New air cylinders travel with open ports, and dirt in a port ends up in the seals. This plug closes one port until the pipe is fitted.
- The port is a G1/8 thread in a flat aluminium face. Its crests leave an 8.8 mm opening, and it is tapped 11 mm deep from that face.
- The face is clear for 9 mm round the port's centre.
- The plug may stand at most 3 mm above the face.
- It is pushed in by hand, stays in during transport and comes out with the fingers. It leaves no scraps in the thread.
- It holds no pressure.
- 40,000 a year, each used once.

A threaded plug would take time to screw in and out, so this one is a plain taper that wedges on the thread's crests. It grows from 8.5 mm at the tip to 9.1 mm under the flange. The tip therefore enters the 8.8 mm opening freely and the upper half grips.

LDPE is soft enough to give way on the crests. The plug is hollow, with walls of 1.7 to 1.8 mm, which helps it yield and keeps the moulding even. A 1.5 mm floor closes it.

The 12 mm flange covers the thread's mouth and gives the fingers an edge. At 2 mm thick it stays under the height limit. The plug is injection moulded, parted under the flange and gated at the tip, where the mark is hidden. The taper and a 1 degree draft in the hollow release it without slides.

CAD program (FreeCAD, mm):

```python
"""Port plug. z = 0 lies on the port face."""

import math

import FreeCAD as App
import Part
from FreeCAD import Vector

edge = 0.3
draft_angle = 1
port_core = 8.8
plug_flange, plug_t, plug_hole = 12, 2, 5.5
plug_l, plug_grip, plug_tip, plug_floor = 6.5, port_core + 0.3, port_core - 0.3, 1.5  # a taper that wedges on the thread's crests


def rims(body, z):
    """The circular edges at height z, smallest first."""
    circles = [e for e in body.Edges if isinstance(e.Curve, Part.Circle) and abs(e.Curve.Center.z - z) < 1e-4]
    return sorted(circles, key=lambda e: e.Curve.Radius)


plug = Part.makeCone(plug_flange / 2, plug_flange / 2 - 0.05, plug_t)
plug = plug.makeFillet(plug_t / 4, rims(plug, plug_t))
grip = Part.makeCone(plug_tip / 2, plug_grip / 2, plug_l, Vector(0, 0, -plug_l))
plug = plug.fuse(grip).removeSplitter()
plug = plug.makeFillet(edge, rims(plug, 0)[:1])

hole_depth = plug_t + plug_l - plug_floor
hole_end = plug_hole / 2 - hole_depth * math.tan(math.radians(draft_angle))
hole = Part.makeCone(hole_end, plug_hole / 2, hole_depth, Vector(0, 0, plug_floor - plug_l))
plug = plug.cut(hole)
plug = plug.makeFillet(plug_floor / 2, rims(plug, plug_floor - plug_l))

result = plug
Part.show(result)
```
